- Vertical ram of a gantry head. It carries 60 kg at its foot, up to 1.03 m below its lowest guide block, and accelerates sideways at 2 m/s².
- Length must cover 911 of travel, a 420 guide housing and 69 of stops.
- Back: two guide rails, 20 wide, centres 50 apart, 1,380 long, M5 every 60.
- Outer side: a rack, 24 x 24 x 1,030, M6 every 125.7, with two 6 mm dowels 754 apart. Its lower end is 404 above the foot, so its upper end stands 34 past the ram's top. Thrust is 3 kN.
- Foot: tool plate on four M8 at ±42. Top: stop plate on four M8 at ±25.
- Inner side: leads enter 630 above the foot, and leave through an M16 x 1.5 socket at 110 and an M14 x 1 air coupling at 70. Two switch flags and the energy chain's bracket are held there by M4 nuts in slots.
- A 12 mm bolt from behind must lock it at steps of 50.
- Every kilogram loads the lift motor. 12 a year.

Weight decides the material. A hollow 100 x 100 section in 6063 weighs about 17 kg at 1,400 long, where steel would weigh about 49. Its second moment of area is about 4.7 million mm⁴, so the payload's 120 N side force bends the foot by only about 0.17 mm, with the flex between the guide blocks included.

The extrusion has two slots in each face, 50 apart. Those in the back take tapped strips for the rail screws. An extruded face is not straight enough for rails, so 2 mm is milled off under each, and both bear on the 30 mm land left between them.

The rack's upper dowel enters a reamed hole by 8 mm and takes the thrust: 3,000 / (6 x 8) = 63 MPa on the wall. The lower one sits in a slot 9 long, so spacing errors do not matter.

Eighteen 14 mm holes down the back take the locking bolt. The section has eight cores of its own: the four at the corners are tapped M8 at the foot, and the four inner ones at the top.

CAD program (FreeCAD, mm):

```python
"""Ram."""

import math
import FreeCAD as App
import Part
from FreeCAD import Vector

UP = Vector(0, 0, 1)
DOWN = Vector(0, 0, -1)
PITCH = 1.25  # M8, ISO 261
CORE = 6.8  # M8 tap drill
SLIP = 0.02


def grid(xs, ys):
    return [(x, y) for x in xs for y in ys]


def corners(x, y):
    return grid((-x, x), (-y, y))


def row(first, pitch, length):
    return [first + k * pitch for k in range(int((length - first - 10) // pitch) + 1)]


RAIL_Z = 2510
GUIDE_RAIL_W, GUIDE_BODY_L, GUIDE_SEAL_L = 20, 50, 13  # HGR20, HGH20CA
BUFFER_L, BUFFER_STROKE = 35, 16
MODULE = 2
TOOTH = math.pi * MODULE
Z_RACK_TEETH = 164  # a ram's rack
RACK_HOLE_TEETH = 20
Z_RACK_FIRST = 12
Z_RACK_L = Z_RACK_TEETH * TOOTH
STAND_Z = RAIL_Z - 20
ZPLATE_HIGH = 220
Z_BLOCK_Z = (-120, 184)
NIPPLE_UP = 8
GREASE_WAY_Z = Z_BLOCK_Z[0] - GUIDE_BODY_L / 2 - GUIDE_SEAL_L - NIPPLE_UP
Z_PINION_Z = RAIL_Z + 243
RAM_W, RAM_L, RAM_R, RAM_Z, SLOT_U = 100, 1400, 4, RAIL_Z - 1120, 25
SLOT_W, SLOT_LIP, SLOT_ROOM, SLOT_DEPTH = 9, 5, 20, 14
RAM_WALL, RAM_HOLLOW_W, RAM_CORNER_U, RAM_THREAD_L = 9, 22, 42, 27
RAIL_SEAT_W, RAIL_SEAT_DEPTH = 21, 2  # milled in the ram's back: both rails bear on the land between them
RAIL_LAND_W = 2 * SLOT_U - GUIDE_RAIL_W
RAM_TOP = RAM_Z + RAM_L
RAM_CORES, RAM_CORNERS = corners(SLOT_U, SLOT_U), corners(RAM_CORNER_U, RAM_CORNER_U)
NUT_T = 6
SOCKET_PORT = (16, 1.5, 110)
AIR_PORT = (14, 1, 70)
DOWEL_SLOT = (9, 6 + SLIP)  # the rack's upper dowel sits in a reamed hole and takes the thrust; the lower one, in this slot, locates only across the ram
RAM_HOLE_D = 20
LOCK_HOLE_D = 14
LOCK_PITCH = 50
LOCK_COUNT = 18
HOOK_Z = RAM_Z + 700
Z_DOWN = RAM_TOP - BUFFER_L - STAND_Z - ZPLATE_HIGH
Z_RACK_TOP = Z_PINION_Z + Z_DOWN + BUFFER_STROKE + 5 * MODULE  # still in mesh with the buffer squeezed
Z_RACK_FOOT = Z_RACK_TOP - Z_RACK_L - RAM_Z
Z_RACK_DOWELS = [Z_RACK_L / 2 + k * RACK_HOLE_TEETH * TOOTH for k in (-3, 3)]
DOWEL_SLOT_Z = Z_RACK_FOOT + Z_RACK_DOWELS[0]


def ram_holes(s):
    rack, inner = s * RAM_W / 2, -s * RAM_W / 2
    back = STAND_Z + GREASE_WAY_Z - RAM_Z
    holes = []
    # rack screws and the upper dowel
    for z in row(Z_RACK_FIRST * TOOTH, RACK_HOLE_TEETH * TOOTH, Z_RACK_L) + Z_RACK_DOWELS[1:]:
        holes.append(Part.makeCylinder(6 / 2, RAM_WALL, Vector(rack, 0, Z_RACK_FOOT + z), Vector(-s, 0, 0)))
    # leads, socket and air coupling
    for d, _, z in ((RAM_HOLE_D, 0, HOOK_Z - 70 - RAM_Z), SOCKET_PORT, AIR_PORT):
        holes.append(Part.makeCylinder(d / 2, RAM_WALL, Vector(inner, 0, z), Vector(s, 0, 0)))
    # lock
    for k in range(LOCK_COUNT):
        holes.append(Part.makeCylinder(LOCK_HOLE_D / 2, RAM_WALL, Vector(0, RAM_W / 2, back - k * LOCK_PITCH), Vector(0, -1, 0)))
    # threads in the top and the foot
    for x, y in RAM_CORES:
        holes.append(Part.makeCylinder(8 / 2, RAM_THREAD_L, Vector(x, y, RAM_L), DOWN))
    for x, y in RAM_CORNERS:
        holes.append(Part.makeCylinder(8 / 2, RAM_THREAD_L, Vector(x, y, 0), UP))
    return holes


def rounded_bar(w, d, r):
    bar = Part.makeBox(w, d, RAM_L, Vector(-w / 2, -d / 2, 0))
    return bar.makeFillet(r, [e for e in bar.Edges if e.BoundBox.ZLength > RAM_L / 2])


def ram_profile():
    face, room = RAM_W / 2, SLOT_ROOM / 2
    lip, shoulder, floor = face - SLOT_LIP, face - SLOT_LIP - NUT_T - 0.5, face - SLOT_DEPTH
    half = [(face + 1, SLOT_W / 2), (lip, SLOT_W / 2), (lip, room), (shoulder, room), (floor, room - shoulder + floor)]
    outline = half + [(x, -y) for x, y in half[::-1]]
    cuts = []
    for u in (-SLOT_U, SLOT_U):
        points = [Vector(x, y + u, 0) for x, y in outline]
        slot = Part.Face(Part.makePolygon(points + points[:1])).extrude(Vector(0, 0, RAM_L))
        cuts += [slot.rotated(Vector(0, 0, 0), UP, turn) for turn in (0, 90, 180, 270)]
    cuts.append(rounded_bar(RAM_W - 2 * RAM_WALL, RAM_HOLLOW_W, 1))
    cuts.append(rounded_bar(RAM_HOLLOW_W, RAM_W - 2 * RAM_WALL, 1))
    cuts.append(Part.makeCylinder(SLOT_U, RAM_L))
    for x, y in RAM_CORES + RAM_CORNERS:
        cuts.append(Part.makeCylinder(CORE / 2, RAM_L, Vector(x, y, 0)))
    return rounded_bar(RAM_W, RAM_W, RAM_R).cut(cuts)


def dowel_slot(s):
    x, r = s * RAM_W / 2, DOWEL_SLOT[1] / 2
    low = DOWEL_SLOT_Z - DOWEL_SLOT[0] / 2 + r
    high = DOWEL_SLOT_Z + DOWEL_SLOT[0] / 2 - r
    a, b, c, d = Vector(x, -r, low), Vector(x, -r, high), Vector(x, r, high), Vector(x, r, low)
    outline = Part.Wire([
        Part.LineSegment(a, b).toShape(),
        Part.Arc(b, Vector(x, 0, high + r), c).toShape(),
        Part.LineSegment(c, d).toShape(),
        Part.Arc(d, Vector(x, 0, low - r), a).toShape(),
    ])
    return Part.Face(outline).extrude(Vector(-s * RAM_WALL, 0, 0))


s = -1

ram = ram_profile()
seats = []
for k in (-1, 1):
    x = k * (RAIL_LAND_W + RAIL_SEAT_W) / 2
    seats.append(Part.makeBox(RAIL_SEAT_W, 2 * RAIL_SEAT_DEPTH, RAM_L,
                              Vector(x - RAIL_SEAT_W / 2, RAM_W / 2 - RAIL_SEAT_DEPTH, 0)))
ram = ram.cut(seats)
ram = ram.cut([dowel_slot(s)] + ram_holes(s))

result = ram.removeSplitter()
Part.show(result)
```
